The lower half of a hose-proof switch box (3,000 a year) holds the box's 12 mm shaft, its switches and its wiring; positions are from the shaft's axis, x right and y back, and heights from the joint with the lid. A bracket carries it at -38 with four 6.6 mm holes on a 50 mm circle; the lid has a 119 mm bore and M6 screws at (±49.5, -60) and (±22, 69), and the shaft runs in a 16 mm bush from -33 to -13. Two microswitches take M3 screws at (26.8, -1) and (37.1, 21.2) with their undersides at 3.45, and at the mirrored places on the left at 13.75, and a terminal strip takes them at (±30, -25) at -10. Cables enter through G3/4 threads at -19, one from the right at y = -35 and one from the rear at x = 0; the box needs earth points inside and out, and has 70 mm of room on its left.

So many posts, bosses and ribs in one tight shell point to die casting in A380. Joint, bush seat and threads are machined, and everything else but the earth points is powder-coated.

A spigot 118.85 mm across and 10 mm high enters the lid's bore. Its O-ring groove leaves 1.65 mm for a 2 mm ring, 17% of squeeze. Each switch and the strip stand on drafted posts at the heights given, so nothing needs spacers.

Behind the right-hand entry a round-bottomed trough crosses the floor, giving the cable room to bend below the terminals. It ends blind on the left, 64 mm from the axis. The rear entry has a short trough of its own. Both threads are 17 mm deep.

The four feet reach 9 mm below the floor's underside, to the bracket. Their M6 holes are blind, so no water gets in past the screws. Cored pockets keep the corners from becoming thick lumps, and earth screws have a pad outside and a post inside.

CAD program (build123d, mm):

```python
"""Box base."""

from math import atan2, cos, degrees, radians, sin, tan
from build123d import *

CUT, KEEP = Mode.SUBTRACT, Mode.INTERSECT
DRAFT = 1.5
G34 = 26.44
F05 = 50
BOX_R, BOX_IN, BOX_FLOOR, BOX_FEET, WALL = 64, 55, -24.5, -38, 4.5
SPIGOT_R, SPIGOT_H, SPIGOT_PLAY, LID_SEAL = 59.5, 10, 0.15, (4, 2.65, 57.85)
ENTRY_Y, ENTRY_Z, ENTRY_R, ENTRY_THREAD, ENTRY_CORE = -35, -19, 18, 17, 23.6
REAR_FACE = 80  # the second entry is at the back
EAR_D = 21
EAR_DOWN = -15.5
EARS = [(49.5, -60), (22, 69), (-22, 69), (-49.5, -60)]
EARTH = (60, 11, -18)
INNER_EARTH = (41, -13, -14)  # takes the earth core of the signal cable
BASE_BUSH = (16, -33, -13)
TRIP_T = 9.5
TRIP_LIFT = 3.5
HUB_FLANGE = 1.5
HUB_Z = 1
HUB_TOP = HUB_Z + 2 * (HUB_FLANGE + TRIP_T) + TRIP_LIFT
SWITCH_T = 10.3
SWITCH_ZS = [(HUB_Z + HUB_TOP + side * SWITCH_T) / 2 for side in (-1, 1)]
SWITCH_HOLES = [(26.8, -1), (37.1, 21.2)]
STRIP_Y = -25
STRIP_Z = -10
STRIP_X = 30


def polar(r, angle):
    return r * cos(radians(angle)), r * sin(radians(angle))


def circle_of(d, n=4):
    """Holes on a circle, straddling the centre lines."""
    return [polar(d / 2, 360 * (k + 0.5) / n) for k in range(n)]


def outline(points, mode=Mode.ADD):
    """A polygon in the open sketch; a third number rounds that corner."""
    with BuildSketch() as shape:
        Polygon(*[p[:2] for p in points], align=None)
        for x, y, r in (p for p in points if len(p) == 3):
            fillet(shape.vertices().sort_by_distance((x, y, 0))[0], r)
    add(shape.sketch, mode=mode)


def turned(points, plane=Plane.XZ, mode=Mode.ADD, arc=360):
    """Revolves (radius, height) points about the plane's y axis."""
    with BuildSketch(plane) as section:
        outline(points)
    revolve(section.sketch, Axis(plane.origin, plane.y_dir), arc, mode=mode)


def turned_at(points, at, plane, mode):
    """The same turned feature at several places on a plane."""
    with BuildPart() as feature:
        turned(points)
    add([plane.location * Pos(*p) * feature.part for p in at], mode=mode)


def drafted(sketch, start, end, taper=0, plane=Plane.XY, mode=Mode.ADD):
    """Extrudes a sketch along the plane's normal; it narrows from start to end."""
    with BuildPart() as prism:
        extrude(sketch, abs(end - start))
        if taper:
            draft([f for f in prism.faces() if abs(f.normal_at().Z) < 0.5], Plane.XY, taper)
    solid = prism.part if end > start else prism.part.mirror(Plane.XY)
    add(plane.offset(start).location * solid, mode=mode)


def rod(d, start, end, at=((0, 0),), plane=Plane.XY, taper=0, mode=Mode.ADD):
    """Round bosses or holes along the plane's normal; they narrow from start to end."""
    tip = d / 2 - abs(end - start) * tan(radians(taper))
    turned_at([(0, start), (d / 2, start), (tip, end), (0, end)], at, plane, mode)


def drilled(d, depth, at, plane, tap=None):
    """Blind holes into the plane, with the drill's point; tap is the thread's diameter and depth."""
    mouth = [(tap[0] / 2, 0), (tap[0] / 2, -tap[1]), (d / 2, -tap[1])] if tap else [(d / 2, 0)]
    turned_at([(0, 0), *mouth, (d / 2, -depth), (0, -depth - 0.3 * d)], at, plane, CUT)


def grooved(grooves, plane=Plane.XZ):
    for start, width, root in grooves:
        turned([(root, start), (root + 3, start), (root + 3, start + width), (root, start + width)], plane, CUT)


def block(xs, ys, zs, r=0, taper=0, mode=Mode.ADD):
    """A box between limits, its upright edges rounded; it narrows from zs[0] to zs[1]."""
    with BuildSketch() as plan:
        outline([(xs[i], ys[k], r)[:3 if r else 2] for i, k in ((0, 0), (1, 0), (1, 1), (0, 1))])
    drafted(plan.sketch, *zs, taper, mode=mode)


def ears(height, rim, rear_web):
    """The four screw bosses with their webs, and the rim between the front pair."""
    for x, y in EARS:
        with BuildSketch() as plan:
            with Locations((x, y)):
                Circle(EAR_D / 2)
            with Locations((0.87 * x, 0.87 * y)):
                Rectangle(20, 7 if y < 0 else rear_web, rotation=degrees(atan2(y, x)))
        drafted(plan.sketch, 0, height, DRAFT)
    block((-EARS[0][0], EARS[0][0]), (-62.5, -40), (0, rim), taper=2.5)


def corner_pockets(depth):
    """They core the joint's front corners out."""
    for side in (1, -1):
        for corners in (((60.5, -24), (60.5, -50), (41, -50)), ((37, -53), (37, -59.5), (24, -59.5))):
            with BuildSketch() as pocket:
                outline([(side * x, y, 1.2) for x, y in corners])
            drafted(pocket.sketch, 0, depth, 5, mode=CUT)


def switch_posts():
    """Place and top of each post in the base."""
    return [((side * x, y), z - SWITCH_T / 2) for side, z in zip((1, -1), SWITCH_ZS) for x, y in SWITCH_HOLES] + [((x, STRIP_Y), STRIP_Z) for x in (-STRIP_X, STRIP_X)]


def post(at, start, top, mode=Mode.ADD):
    rod(7 + 2 * (top - start) * tan(radians(2)), start, top, [at], taper=2, mode=mode)


TROUGH_ENDS = [Plane((side * BOX_R, ENTRY_Y, ENTRY_Z), (0, side, 0), (side, 0, 0)) for side in (1, -1)]
ENTRY_FACES = [TROUGH_ENDS[0], Plane((0, REAR_FACE, ENTRY_Z), (-1, 0, 0), (0, 1, 0))]


def trough(r, face, length, top):
    """A round-bottomed channel behind a cable entry."""
    y, z = polar(r, -2)
    lean = (top - ENTRY_Z - z) * tan(radians(2))
    with BuildSketch(face) as section:
        with BuildLine():
            ThreePointArc((-y, z), (0, -r), (y, z))
            Polyline((y, z), (y + lean, top - ENTRY_Z), (-y - lean, top - ENTRY_Z), (-y, z))
        make_face()
    extrude(section.sketch, -length)


def entry_cores():
    """Both entries are cored through the wall; the trough's left end stays blind."""
    cores = []
    for face, r in zip([*ENTRY_FACES, TROUGH_ENDS[1]], (BOX_IN - 4, BOX_IN - 4, BOX_IN + 4)):
        with BuildPart() as core:
            rod(ENTRY_CORE, 0, -44, plane=face, taper=DRAFT)
            rod(2 * r, BOX_FEET, 0, mode=CUT)
        cores.append(core.part)
    return cores


def base_room():
    with BuildPart() as room:
        trough(ENTRY_R - 4, ENTRY_FACES[0], 2 * BOX_R, -10)
        trough(ENTRY_R - 4, ENTRY_FACES[1], 32, -10)
        rod(2 * BOX_R, BOX_FLOOR, SPIGOT_H + 1)
        rod(2 * BOX_IN, SPIGOT_H + 1, BOX_FEET, taper=DRAFT, mode=KEEP)
        rod(24, BOX_FLOOR - 2, BASE_BUSH[2] + 0.5, taper=3, mode=CUT)
        for at, top in switch_posts():
            post(at, BOX_FEET, top, CUT)
        rod(13, BOX_FEET, BOX_FLOOR + 6, circle_of(F05), taper=3, mode=CUT)
        rod(10, BOX_FEET, INNER_EARTH[2], [INNER_EARTH[:2]], taper=2, mode=CUT)
        block((47.5, 56), (EARTH[1] - 3.8, EARTH[1] + 3.8), (BOX_FLOOR - 2, EARTH[2] + 3.5), 2, 2.5, CUT)
    return room.part


def base_casting():
    with BuildPart() as casting:
        turned([(0, BOX_FLOOR - WALL), (BOX_R - 6, BOX_FLOOR - WALL, 6), (BOX_R - 5, -5.5, 1), (BOX_R - 0.3, -5.5, 1), (BOX_R, 0), (0, 0)])
        ears(EAR_DOWN, -5, 7)
        turned_at([(4.8, EAR_DOWN), (8, EAR_DOWN), (7.5, -5.8), (5.3, -5.8)], EARS, Plane.XY, CUT)  # cored from below
        trough(ENTRY_R, ENTRY_FACES[0], 2 * BOX_R, 0)
        trough(ENTRY_R, ENTRY_FACES[1], 36, 0)
        block((-7, 7), (-66.5, -50), (0, -22), 2, DRAFT)
        block((-4.3, 4.3), (-63.8, -59), (-22, -6), 1.2, 2, CUT)  # cored from below
        with BuildSketch(Plane.YZ.offset(50)):  # pad for the earth screw
            outline([(-8, 0), (-7, -26, 3), (17, -26, 3), (18, 0)])
        extrude(amount=EARTH[0] - 50)
        rod(2 * SPIGOT_R - SPIGOT_PLAY, 0, SPIGOT_H)
        rod(13.5, BOX_FLOOR, BOX_FEET, circle_of(F05), taper=3)
        rod(24, BOX_FLOOR, BASE_BUSH[1], taper=3)
        add(base_room(), mode=CUT)
        add(entry_cores(), mode=CUT)
        for at, top in switch_posts()[2:4]:  # the upper switch's posts rise past the spigot
            post(at, SPIGOT_H, top)
        corner_pockets(-3.5)
        for side in (1, -1):
            for corners in (((35.5, -50.8), (60.5, -50.8), (60.5, -46), (40.5, -46)), ((57, -24), (61, -24), (61, -19.5), (58, -19.5)),
                            ((11, 60.5), (15.8, 60), (15.8, 77), (11, 77))):
                with BuildSketch() as pocket:
                    outline([(side * x, y, 1.1) for x, y in corners])
                drafted(pocket.sketch, 0, -9.5, 3.5, mode=CUT)
    return casting.part


with BuildPart() as base:
    add(base_casting())
    rod(BASE_BUSH[0], BOX_FEET, 0, mode=CUT)
    rod(24, BASE_BUSH[2], BASE_BUSH[2] + 1, mode=CUT)
    rod(6, EAR_DOWN, 0, EARS, mode=CUT)
    grooved([LID_SEAL])
    for face in ENTRY_FACES:
        rod(G34, 0, -ENTRY_THREAD, plane=face, mode=CUT)
        rod(24.5, 0, -ENTRY_THREAD - 3, plane=face, mode=CUT)
    drilled(5, 15.5, circle_of(F05), Plane.YX.offset(-BOX_FEET), (6, 14))
    for at, top in switch_posts():
        drilled(2.5, 8.5, [at], Plane.XY.offset(top), (3, 7))
    drilled(3.3, 9.5, [EARTH[1:]], Plane.YZ.offset(EARTH[0]), (4, 8))
    drilled(3.3, 10, [INNER_EARTH[:2]], Plane.XY.offset(INNER_EARTH[2]), (4, 8.5))

result = base.part
```
